In a circuit breaker, the yoke carries the handle and pulls two strong springs over centre. Sizes are from its pivot: x outwards to the handle, y up, z across.

- Pivot: two fixed studs, 3.9 mm in diameter, at z = ±12.1 to ±13.8. Moving links reach z = ±11.9; fixed plates begin at ±13.8.
- Handle: rests on a flat at x = 28, y = −4.7 to 7.5, with a 2.5 mm countersunk screw at y = 0.4.
- Springs: hooks of 1.7 mm wire at x = 26.3, y = 0.9, z = ±7.3, each pulling up to 160 N towards the pivot. They must hook in without tools.
- Stops, in the yoke's own axes: a 6 mm pin centred at (13.5, 17.4) at ON; 3.9 mm studs at (11, −6.65) just past OFF.
- For resetting, it pushes down on a lever's round nose, radius 2.8, centred at (17, 7).
- 120 N at the handle's tip, x = 44.7.
- 200,000 a year.

Between the links and the plates there is 1.9 mm, so the legs are 1.5 mm sheet with 0.2 mm free on each side. One bent channel makes both legs and the handle's seat.

The springs settle the material. Each hook bears on the strip between a hole and a notch that opens at the lower edge, where the hook slips in. That leaves 4.95 mm of the web's width. The bending stress is 160 × 5.55/(4.95 × 1.5²/6) = 480 MPa, at which mild steel would yield. C45, hardened to 38 HRC after forming, holds it.

The legs are forks, open at the back. The springs always pull them onto the studs, so the yoke needs no pivot pin and simply drops in. Wings on the legs meet the ON stop, and their straight lower edges meet the studs past OFF.

A 12 mm wide flange, bent back from the web's upper edge, presses the lever's nose to reset it. Zinc plating finishes the piece.

The part in CadQuery (millimetres):

```python
"""Handle yoke. The origin is its pivot and y is up, as in the brief, but here x runs across and z outwards to the handle.
In the comments on bends and holes, down and below mean towards the pivot."""

import math

import cadquery as cq

BOTH = (-1, 1)


def turned(point, angle):
    (x, y), a = point, math.radians(angle)
    return cq.Vector(x * math.cos(a) - y * math.sin(a), x * math.sin(a) + y * math.cos(a))


PIVOT, OFF, SWING = cq.Vector(40.5, 58.5), -8, 36
HANDLE_SCREW, HANDLE_SCREW_Y = (2.5, 12), 0.4
CRADLE = cq.Vector(40, 70.3)
YOKE_T = 1.5
YOKE_X = 12.1
CHEEK_X = 13.8
MAIN_SPRING_X = 7.3
BORE = 4
HUB = 4.2
TENON = 3
STOP_D = 6
TRIP = 25
YOKE_TOP, YOKE_WIDE, YOKE_OFFSET, YOKE_R, HOOK_HOLE, SPRING_OFFSET = 28, 12.2, 1.4, 2.25, 2.8, 0.9
YOKE_LOW, YOKE_HIGH = YOKE_OFFSET - YOKE_WIDE / 2, YOKE_OFFSET + YOKE_WIDE / 2
FLANGE_HALF, FLANGE_FACE, FLANGE_END = 6, YOKE_HIGH + YOKE_R, 15.7  # the yoke's flange resets the cradle by its nose
STOP = CRADLE + turned((8, HUB + STOP_D / 2), TRIP)  # stops the tripped cradle, and the yoke's wings at ON
REACH = STOP - PIVOT
WING = turned((REACH.x, REACH.y), -OFF - SWING) - cq.Vector(0, STOP_D / 2)
YOKE_LEG = [((-3, YOKE_LOW), 0.6), ((-3, -BORE / 2), 0.6), ((BORE / 2, -BORE / 2), 1.97), ((BORE / 2, BORE / 2), 1.97),
            ((-3, BORE / 2), 0.6), ((-3, 4.5), 0.6), ((9, 7), 2), ((WING.x - 2.5, WING.y), 1.5),
            ((WING.x + 2.5, WING.y), 1.5), ((20.5, YOKE_HIGH), 2)]  # forked: the main springs keep it on its studs
HOOK_NOTCHES, HOOK_HOLES = [[(s * MAIN_SPRING_X, SPRING_OFFSET + t * 2.55) for s in BOTH] for t in BOTH]


def outline(corners):
    """A polygon with rounded corners. A corner is (point, its own radius)."""
    points = [p for p, _ in corners]
    sketch = cq.Sketch().polygon([*points, points[0]])
    for (x, y), radius in corners:
        if radius:
            sketch.reset().vertices(cq.selectors.NearestToPointSelector((x, y, 0))).fillet(radius)
    return sketch.reset()


def across(corners, half):
    """Extrudes a (depth, height) profile to both sides of a piece that is seen from the front."""
    return cq.Workplane("ZY", origin=(half, 0, 0)).placeSketch(outline(corners)).extrude(2 * half)


drilled = True

# the strip, bent down at both sides
outer, inner, foot, under = YOKE_X + YOKE_T, YOKE_X, YOKE_LEG[0][0][0], YOKE_TOP - YOKE_T
strip = outline([
    ((-outer, foot), 0), ((-outer, YOKE_TOP), YOKE_R + YOKE_T), ((outer, YOKE_TOP), YOKE_R + YOKE_T), ((outer, foot), 0),
    ((inner, foot), 0), ((inner, under), YOKE_R), ((-inner, under), YOKE_R), ((-inner, foot), 0),
])
body = cq.Workplane("XZ", origin=(0, WING.y + 1, 0)).placeSketch(strip).extrude(2 * (WING.y + 1))
body = body.intersect(across([((YOKE_TOP, YOKE_LOW), 0), *YOKE_LEG, ((YOKE_TOP, YOKE_HIGH), 0)], CHEEK_X))

# the flange, bent down from the top
body = body.union(across([
    ((YOKE_TOP, YOKE_HIGH - 1), 0), ((YOKE_TOP, FLANGE_FACE + YOKE_T), YOKE_R + YOKE_T),
    ((FLANGE_END, FLANGE_FACE + YOKE_T), 0), ((FLANGE_END, FLANGE_FACE), 0),
    ((under, FLANGE_FACE), YOKE_R), ((under, YOKE_HIGH - 1), 0),
], FLANGE_HALF))

for x, y in HOOK_NOTCHES:  # open to the edge, where the springs' hooks go in
    body = body.cut(cq.Workplane("XY").center(x, y).circle(HOOK_HOLE / 2).extrude(YOKE_TOP))
    body = body.cut(
        cq.Workplane("XY").center(x, (YOKE_LOW + y) / 2).rect(HOOK_HOLE, y - YOKE_LOW).extrude(YOKE_TOP)
    )

if drilled:
    # countersunk from below
    body = body.copyWorkplane(cq.Workplane("YX", origin=(0, HANDLE_SCREW_Y, under))).cskHole(
        TENON, 2 * HANDLE_SCREW[0], 90
    )
    body = body.cut(cq.Workplane("XY").pushPoints(HOOK_HOLES).circle(HOOK_HOLE / 2).extrude(YOKE_TOP))

result = body
```
